The imager's user sets a blot of up to 120 x 90 mm on a removable shelf. I need that shelf: 600 a year, lifted by gloved hands, wiped with water and 70% ethanol. It carries 0.5 kg.

In use it lies on two ledges. From the midline, each has a flat from 116.5 to 131.5 mm, then slopes up at 28° to the chamber wall at 165.5 mm. The sample plane must be 10 mm above the flats. A stop meets the shelf's rear edge 7 mm behind the ledges, which are 180 mm long. Set down carelessly, even hard against one wall, the shelf must not drop onto the glass below.

When not in use it stands on edge in a pocket inside the door, 256 mm wide, 11.7 mm deep and 33 mm high, open at the top. There is 210 mm of height above the pocket's floor. The door closes into a mouth 312 mm wide.

A hand lifts this part and liquids touch it, so it is 1.5 mm 5052 aluminium, laser cut, bent and powder coated. It has no joints to trap buffer.

The body is 254 mm wide, which fits the door pocket with 1 mm each side. Four folded legs, 45 mm long, stand on the ledges' flats and set the top 10 mm up.

Between the legs the plate widens to 290 mm. If the shelf is pushed against one wall, the far wing still overlaps its ledge by 8 mm, so it can't fall through. The wings start 47 mm from the edge, above the 33 mm pocket, and pass the 312 mm mouth. Under their tips the ledges' slopes are about 7 mm high, and the wings' undersides, at 8.5 mm, clear them.

The front edge folds down 4 mm below the legs. This flange is the grip, and at 231 mm wide it drops between the ledges with 1 mm each side, which centres the shelf. Its corners are cut as lead-ins.

With 5 N in the middle of the span the plate sags about 0.5 mm.

CAD program (build123d, mm):

```python
"""Blot shelf. Its legs stand on the ledges, and its front flange, the grip, keys it between them. The wings are wider than it can be set down off centre."""

from build123d import *

SIDES = (-1, 1)
T = 1.5
CHAMBER_Y = 165.5
LEDGE_WIDE = 49
SHELF = (254, 170, 10)
SHELF_LEG, SHELF_WING, SHELF_KEY = 45, 145, 4


def box(x, y, z):
    """A block between two x, two y and two z."""
    (x0, x1), (y0, y1), (z0, z1) = sorted(x), sorted(y), sorted(z)
    return Solid.make_box(x1 - x0, y1 - y0, z1 - z0, Plane((x0, y0, z0)))


def prism(plane, corners, start, end, inset=0, taper=0):
    """An outline of corners (u, v) or (u, v, radius), extruded along the plane's normal."""
    with BuildPart() as part:
        with BuildSketch(plane.offset(start)) as outline:
            Polygon(*[c[:2] for c in corners], align=None)
            for u, v, radius in (c for c in corners if len(c) == 3):
                fillet(outline.vertices().sort_by_distance((u, v))[0], radius)
            if inset:
                offset(amount=-inset, kind=Kind.INTERSECTION)
        extrude(amount=end - start, dir=plane.z_dir, taper=taper)
    return part.part


def bent(plane, points, start, end, t=T):
    """Sheet along a centre line, bent at an inner radius of one thickness, from start to end along the plane's normal."""
    normals = [Vector(v0 - v1, u1 - u0).normalized() for (u0, v0), (u1, v1) in zip(points, points[1:])]
    faces = {s: [] for s in SIDES}
    for point, a, b in zip(points, normals[:1] + normals, normals + normals[-1:]):
        for s, corners in faces.items():
            u, v, _ = Vector(point) + (a + b) * s * t / 2 / (1 + a.dot(b))
            corners.append((u, v) if a == b else (u, v, t if s * a.cross(b).Z > 0 else 2 * t))
    return prism(plane, faces[1] + faces[-1][::-1], start, end)


side, edge, top, key = SHELF[0] / 2 - T / 2, SHELF[1] + 3, SHELF[2] - T / 2, CHAMBER_Y - LEDGE_WIDE - 1
plate = (SHELF[2] - T, SHELF[2])
with BuildPart() as part:
    add([box((3 - side, side - 3), (0, SHELF[1]), plate), box((-SHELF_WING, SHELF_WING), (SHELF_LEG + 2, SHELF[1] - SHELF_LEG - 2), plate)])
    fillet([e for e in part.edges().filter_by(Axis.Z) if abs(e.center().X) > SHELF_WING - 1], 3)
    for y in (0, SHELF[1] - SHELF_LEG):
        add(bent(Plane.XZ, [(-side, 0), (-side, top), (side, top), (side, 0)], -y - SHELF_LEG, -y))
    add(bent(Plane.YZ, [(edge - 10, top), (edge, top), (edge, -SHELF_KEY)], -key, key))
    for s in SIDES:  # lead-ins
        add(prism(Plane.XZ, [(s * key, -SHELF_KEY), (s * key, 2 - SHELF_KEY), (s * (key - 2), -SHELF_KEY)], -edge - T, T - edge), mode=Mode.SUBTRACT)

result = part.part
```
